This part frames the fire opening of a steel firebox and carries the two columns on which its doors run. The firebox floor is 121 mm above the ground, the sill's top 139, and the hood begins at 952; the side walls meet the part's rear 430 mm from the centre line. A door seal, 12 mm wide, is stuck on the front, 427 to 439 mm from centre up both sides and 740 to 752 mm high across the top. Each column has a 45 mm tube, its axis 532 mm from centre and 17 mm in front of the part, and loads it with 330 N, including a hand on the door. The columns stay cool while the firebox reaches 350 °C. On the left, a door tongue 8 mm thick swings through the part at a height of 200 mm, on a 23.6 mm radius about an upright axis 403.5 mm from centre and 15 in front. Yearly need: 600.

Everything attaches in one plane, so a flat plate of 3 mm S235 can be frame, seal face and column bracket together. It is laser-cut, its lintel edge is folded, and it is welded in and painted.

The opening is 790 mm wide and reaches up to 730 mm, which leaves 45 mm jambs for the seal. The lintel's hot edge is folded back 30 mm, as a plain 3 mm edge of that length could buckle.

Lower ears, 80 mm high, reach out to the column tubes. At 330 N and 92 mm from the jamb, with a section modulus of 3,200 mm³, they see 9.5 MPa in upright bending. Upper ears, 671 mm higher, end short of the tubes and only carry sliding ties. The firebox grows about 2.6 mm between the two, and a second fixed weld would bend the columns.

A notch 12 mm high in the left jamb gives the tongue 2 mm above and below.

CAD program (OpenSCAD, mm):

```openscad
/*
Firebox front. The lintel's edge is folded back to keep it straight. The lower ears carry the columns, the upper ones their ties.

X = 0 is the centre line and Z = 0 the ground; Y runs back, from 124 mm in front of the part.
*/

$fn = 96;

SILL_Z = 139;
PLATE = 3;
BEARER_TOP = 118;
HEARTH_Z = BEARER_TOP + PLATE;
FIRE_FRONT = 127;
FIRE_OPENING = 395;
FIRE_LINTEL = 730;
LINTEL_RETURN = 30;
EAR_Z = [221, 892];
EAR_HEIGHT = 80;
EAR_X = 500;
HOOD_Z = 952;
DOOR_HALF = 440;
DOOR_T = 2;
PANE = [781, 527, 5];
TAPE = 3;
SASH_WIDTH = PANE[0] + 2 * (TAPE + DOOR_T);
KNUCKLE_D = 16;
LUG_T = 8;
TONGUE_Z = 200;
TONGUE_REACH = 23;
TONGUE_PLAY = 2;
HINGE_X = -(SASH_WIDTH + KNUCKLE_D) / 2;
TRACK_Y = [52, 107];
TUBE_X = 532;
TUBE_D = 45;

face = FIRE_FRONT - PLATE;
relief = FIRE_LINTEL + 3 * PLATE;
ear = TUBE_X - sqrt(pow(TUBE_D, 2) / 4 - pow(face - TRACK_Y[1], 2));
eps = 0.01;

// A rectangle of the front's sheet, centred on (x, z).
module panel(x, z, width, height) {
    translate([x, z]) square([width, height], center = true);
}

module round_corners(r) {
    offset(r = r) offset(delta = -r) children();
}

module opening() {
    round_corners(2)
        panel(0, (SILL_Z + relief) / 2, 2 * FIRE_OPENING, relief - SILL_Z);
}

module tongue_slot() {
    round_corners(2)
        panel(HINGE_X, TONGUE_Z, 2 * (TONGUE_REACH - 2), LUG_T + 2 * TONGUE_PLAY);
}

module front() {
    translate([0, FIRE_FRONT, 0])
        rotate([90, 0, 0])
            linear_extrude(PLATE)
                difference() {
                    union() {
                        panel(0, (HEARTH_Z + HOOD_Z) / 2, 2 * DOOR_HALF, HOOD_Z - HEARTH_Z);
                        panel(0, EAR_Z[0], 2 * ear, EAR_HEIGHT);
                        panel(0, EAR_Z[1], 2 * EAR_X, EAR_HEIGHT);
                    }
                    opening();
                    tongue_slot();
                }
}

// Points of a quarter bend about the fold's centre, from angle a to angle b
function bend(r, a, b) = let (n = $fn / 4) [
    for (i = [0 : n]) let (t = a + (b - a) * i / n)
        [face + 2 * PLATE + r * cos(t), FIRE_LINTEL + 2 * PLATE + r * sin(t)]
];

// Folded sheet: inside radius PLATE
module lintel() {
    translate([4 - FIRE_OPENING, 0, 0])
        rotate([90, 0, 90])
            linear_extrude(2 * (FIRE_OPENING - 4))
                polygon(concat(
                    [[face + LINTEL_RETURN, FIRE_LINTEL]],
                    bend(2 * PLATE, 270, 180),
                    // eps runs up into the sheet above the opening
                    [[face, relief + eps], [FIRE_FRONT, relief + eps]],
                    bend(PLATE, 180, 270),
                    [[face + LINTEL_RETURN, FIRE_LINTEL + PLATE]]
                ));
}

union() {
    front();
    lintel();
}
```
